We need a foot that ties a robot track's beam to a concrete floor. The beam is a tube 80 mm wide and is welded on top. Take its inner face as datum. Cross ties join it to the track's other beam and keep it from rolling.

Each foot has one M20 concrete anchor and one M16 × 40 hexagon screw, on which the track is levelled before grout goes underneath. The floor may fall 15 mm along the track. Both screws must be reached from above on the beam's inner side, because machinery passes outside; stay within 10 mm of the beam's outer face there, and within 100 mm of the datum inside.

The beam presses down with up to 30 kN and, when the arm stops hard, lifts with up to 16 kN. There are twelve feet to a track, 2,400 a year.

A flat plate does it: S235, laser-cut, 156 × 160 × 15 mm. It lies under the full 80 mm of the beam, ends flush with its outer face, and reaches 76 mm inward for the screws.

Anchor hole and levelling thread both lie 40 mm from the beam's face, 70 mm apart, so a socket fits over either head. The anchor's hole is 22 mm.

Lift sets the thickness. The cross ties keep the beam upright, so the plate bends at the beam's face. 16 kN at 40 mm from the beam gives 640 Nm. From one anchor this spreads at 45°, over 80 mm of the plate's width and not all 160; over 80 × 15² / 6 = 3,000 mm³ that is 213 MPa, against a yield of 235. The plate holds, with a tenth to spare. The ties must be tight before the arm runs: a beam free to roll would pry on the plate's inner edge and pull the anchor with 16 × 116 / 36 = 52 kN. The same 15 mm holds the M16 thread without a nut and leaves 25 mm of the screw to wind down, against the 15 that the floor asks. The corners are rounded to 12 mm. After the laser only the thread is left to cut.

The model, in CadQuery:

```python
"""Foot plate. The origin is the middle of its underside; the beam's inner face lies at x = -2, its outer face at x = 78."""

import cadquery as cq

CLEAR = {3: 3.4, 4: 4.5, 5: 5.5, 6: 6.6, 8: 9, 10: 11, 12: 13.5, 16: 17.5, 20: 22, 24: 26}
FOOT_L = 156
FOOT_W = 160
FOOT_T = 15

ANCHOR_SPOTS, JACK_SPOTS = [(-42, 35)], [(-42, -35)]

result = (
    cq.Workplane("XY")
    .rect(FOOT_L, FOOT_W)
    .extrude(FOOT_T)
    .edges("|Z")
    .fillet(12)
    .faces(">Z")
    .workplane(origin=(0, 0, 0))
    .pushPoints(ANCHOR_SPOTS)
    .hole(CLEAR[20])
    .faces(">Z")
    .workplane(origin=(0, 0, 0))
    .pushPoints(JACK_SPOTS)
    .hole(16)
)
```
